We need the arm that holds a handlebar out beside a tilting clamp frame, where the operator stands clear of the panel.

Distances are from the frame's middle, outward. Two plates on the frame hold the arm in line, one from 165 to 170 mm and one from 324 to 332 mm; their holes will be cut to suit. The handlebar's mounting plate, 76 x 50 mm, is at 585 mm. It faces square to the arm's first direction, and its back is 92 mm to the side of the arm's axis.

The handlebar crosses there at right angles, and its far end is 465 mm from the plate's centre. A 200 N push at that end must not make it feel loose. 150 a year, indoors.

A push at the bar's far end mostly twists this arm: 200 N × 465 mm is 93 N m, with about 51 N m of bending at the outer plate. A round tube suits twist best, and one bend replaces a welded corner.

It is 32 mm S235 tube with a 4 mm wall. Twist and bending together come to about 43 MPa, so strength is ample. The wall is there for stiffness: it makes the tube about 1.65 times as stiff as a 2 mm wall would. It also lets the tube take a tight bend of 48 mm radius, one and a half diameters, without flattening.

The straight run is 382 mm. It starts 10 mm inside the inner plate, which leaves room for a weld on both sides. After the bend, 44 mm of straight tube meets the mounting plate squarely, and all three plates are welded on.

CAD program (build123d, mm):

```python
"""Support tube. The origin is its inner end, 155 mm out from the frame's middle; +x runs outward, and -z points toward the handlebar's mounting plate."""

import math
from build123d import *

HANDLE_D = 32
RIB_Y = 165
SUPPORT = (-46, 16)
SUPPORT_R = 48
SUPPORT_WALL = 4
HANDLEBAR = (76, -585)
BAR_HALF_H = 22
END_PLATE_T = 8


def sin(angle):
    return math.sin(math.radians(angle))


def cos(angle):
    return math.cos(math.radians(angle))


END_PLATE_X = HANDLEBAR[0] - BAR_HALF_H - END_PLATE_T


def bent_tube(d, bore, run, radius, angle, tail):
    """Starts along +x, bends toward -z."""
    with BuildPart() as tube:
        with BuildLine(Plane.XZ) as path:
            Line((0, 0), (run, 0))
            bend = JernArc((run, 0), (1, 0), radius, -angle)
            end = (run + radius * sin(angle), radius * (cos(angle) - 1))
            Line(end, (end[0] + tail * cos(angle), end[1] - tail * sin(angle)))
        with BuildSketch(Plane.YZ):
            Circle(d / 2)
            Circle(bore / 2, mode=Mode.SUBTRACT)
        sweep(path=path.line)
    return tube.part


SUPPORT_RUN, SUPPORT_TAIL = -HANDLEBAR[1] - SUPPORT_R - RIB_Y + 10, END_PLATE_X - SUPPORT[0] - SUPPORT_R

with BuildPart() as part:
    add(bent_tube(HANDLE_D, HANDLE_D - 2 * SUPPORT_WALL, SUPPORT_RUN, SUPPORT_R, 90, SUPPORT_TAIL))

result = part.part
```
